- An air bearing pad: two of these carry the front of a carriage that floats over lapped granite at up to 0.5 m/s on each axis. We need 24 a year.
- Load: half of 150 kg rests on this pair, so 150 x 9.81 / 4 = 370 N each.
- Air: dry, 0.5 MPa; the film is to be 10 µm thick.
- Heights are from the granite. A stud's 16 mm ball presses on the pad with its centre at 20 mm and lets it tilt.
- A ring nut M22 x 1 keeps the ball in. Its thread is 6 mm long, and its head seats on the pad's back, 4 mm above the ball's centre.
- The hose comes from one side to an M5 push-in fitting, 8 mm across flats.
- The carriage's underside is at 32 mm. The pad may reach 35 mm from the ball's axis.

370 N on a 10 µm film sets the area. A 55 mm disc has 2,290 mm² within its chamfered edge, so the mean pressure is 0.16 MPa, about a third of the supply. The pad is milled from 7075-T6, and its face is lapped.

Two 0.6 mm holes feed the film. The gap at each rim is π x 0.6 x 0.01 = 0.019 mm² against 0.28 mm² for the hole, so the film itself restricts the air. The rims must therefore be clean, and I drill the holes before lapping.

A scribed ring through both holes, 33 mm across, spreads the air. It is only 0.1 mm wide and 0.05 mm deep and holds about 1 % of the film's air, because a roomier groove makes the pad hammer.

One 3 mm drilling, 7 mm above the face, feeds both holes. There it passes 2 mm under the ball's conical seat, and the fitting's corners clear the granite by 2.4 mm.

The part in CadQuery (millimetres):

```python
"""Small lift pad."""

import math
import cadquery as cq

PITCH = {5: 0.8}
PAD_T = 24
PAD_PASSAGE_Z = 7
SMALL_PAD = 55
ORIFICE_BORE, ORIFICE_SPREAD = 0.6, 0.6  # inherent orifices, drilled before lapping: the film at their rims restricts
PAD_GROOVE = (0.1, 0.05)  # a scribed vee that holds 1 % of the film's air; a roomier one makes the pad hammer
PAD_FLAT, PAD_PASSAGE_D = 1, 3
BALL_D = 16
BALL_Z = 20
RETAINER_M = 22
RETAINER_Z = (18, 29)
BALL_SEAT_D = 13

radius = SMALL_PAD / 2
spread = ORIFICE_SPREAD * SMALL_PAD
port_x = radius - PAD_FLAT

# Both its edges are chamfered.
part = cq.Workplane("XY").circle(radius).extrude(PAD_T).faces("<Z or >Z").edges().chamfer(0.5)
part = part.cut(
    cq.Workplane("XY", origin=(port_x, 0, 0)).box(PAD_FLAT, 2 * radius, PAD_T, centered=(False, True, False))
)

# One drilling feeds the orifices in the face; the back has a cone for the ball and a thread for its retainer.
seat_radius = BALL_SEAT_D / 2
slope = math.tan(math.radians(59))
apex = BALL_Z - BALL_D / 2 / math.sin(math.radians(59))
seat = (
    cq.Workplane("XZ")
    .polyline([(0, apex), (seat_radius, apex + seat_radius / slope), (seat_radius, PAD_T), (0, PAD_T)])
    .close()
    .revolve(360, (0, 0), (0, 1))
)
part = (
    part.cut(seat)
    .faces(">Z")
    .workplane(origin=(0, 0, PAD_T))
    .hole(RETAINER_M, PAD_T - RETAINER_Z[0] + 1.5)
    .faces(">Z")
    .workplane(origin=(0, 0, PAD_T))
    .hole(RETAINER_M - 1, PAD_T - RETAINER_Z[0] + 3.1)
)

# Blind tapped hole, drilled three pitches deeper than the thread.
m, depth = 5, 6
for diameter, deep in [
    (round(m - PITCH[m], 1), depth + 3 * PITCH[m]),
    (m, depth),
    (PAD_PASSAGE_D, port_x + spread / 2 + 3),
]:
    part = part.faces(">X").workplane(origin=(port_x, 0, PAD_PASSAGE_Z)).hole(diameter, deep)

part = (
    part.faces("<Z")
    .workplane(origin=(0, 0, 0))
    .pushPoints([(-spread / 2, 0), (spread / 2, 0)])
    .hole(ORIFICE_BORE, PAD_PASSAGE_Z)
)

# the ring that spreads the air
width, height = PAD_GROOVE
groove = (
    cq.Workplane("XZ")
    .polyline([(spread / 2 - width / 2, 0), (spread / 2 + width / 2, 0), (spread / 2, height)])
    .close()
    .revolve(360, (0, 0), (0, 1))
)

result = part.cut(groove)
```
